A spring rocker on a heavy port vehicle needs something to pivot on. Two fixed steel plates, 25 mm thick and 100 mm apart, have bores of 120 mm in line. Outside them sits the rocker: a hub 210 mm long on two dry-running bushes of 120 mm bore, each with a 5 mm collar. A loose steel washer, 160 mm across and 10 mm thick with a bore of 101 mm, goes between the outer collar and whatever holds the rocker on. From the inboard face of the inner plate, the load acts 260 mm out, beyond both plates. It is 210 kN in normal running and 360 kN at worst. The rocker swings 4.5° each way, all day, in grit and salt water, and must not walk off the end. It has to go in from the inboard side. The plates are S355. We need 160 a year.

The rocker overhangs, so bending decides. At the outer plate's face the lever is 110 mm: 360 kN × 0.11 m = 40 kNm, which gives 234 MPa on a diameter of 119.9 mm. 42CrMo4, turned from bar and hardened to 32 HRC, carries that with a wide margin.

The outer plate takes 360 × 247.5 / 125 = 713 kN. The pin fills about 20 mm of its bore, which makes some 300 MPa, below its yield of 345. The pin must not work loose there, so its first 146 mm are ground to 120.08 mm and pressed into both plates, up to a head of 136 mm. Past them it is 119.9 mm, which leaves 0.1 mm of play in the bushes. This surface is ground and hard chromed against grit and rust.

The end carries an M100 × 2 thread with a keyway, for a bearing nut and tab washer. The nut sets the rocker's end play, whatever the plates' real thickness.

CAD program (CadQuery, mm):

```python
"""Equaliser pin."""

import cadquery as cq

SPRING_Y = 620
PIVOT_D = 120
PIVOT_PRESS = 0.08
PIVOT_HEAD = (136, 40)
PIN_PLAY = 0.1
CHEEK_T = 25
CHEEK_GAP = 100
CHEEK_OUT = CHEEK_GAP / 2 + CHEEK_T
ROD_Y = 435
COLLAR_T = 5
ROCKER_HUB_L = 2 * (SPRING_Y - ROD_Y - CHEEK_OUT - COLLAR_T)
LOCK_THREAD = 100
KEYWAY_D, KEYWAY_R = 16, 51

TRUNNION_STACK = 2 * CHEEK_OUT + ROCKER_HUB_L + 2 * COLLAR_T + 0.2
TRUNNION_THREAD, TRUNNION_END = round(TRUNNION_STACK) - 5, round(TRUNNION_STACK) + 38
TRUNNION_KEYWAY = TRUNNION_THREAD + 8

(head, high), seat, r, tip = PIVOT_HEAD, (PIVOT_D + PIVOT_PRESS) / 2, (PIVOT_D - PIN_PLAY) / 2, LOCK_THREAD / 2
pin = (
    cq.Workplane("XZ")
    .polyline([
        (0, -high), (head / 2 - 2, -high), (head / 2, 2 - high), (head / 2, 0),
        (seat, 0), (seat, 2 * CHEEK_OUT - 4), (r, 2 * CHEEK_OUT - 1),
        (r, TRUNNION_THREAD - 2), (r - 2, TRUNNION_THREAD),
        (tip, TRUNNION_THREAD), (tip, TRUNNION_END - 1.5), (tip - 1.5, TRUNNION_END), (0, TRUNNION_END),
    ])
    .close()
    .revolve(360, (0, 0, 0), (0, 1, 0))
)
keyway = cq.Workplane("XY", origin=(KEYWAY_R, 0, TRUNNION_KEYWAY)).circle(KEYWAY_D / 2).extrude(50)

result = pin.cut(keyway)
```
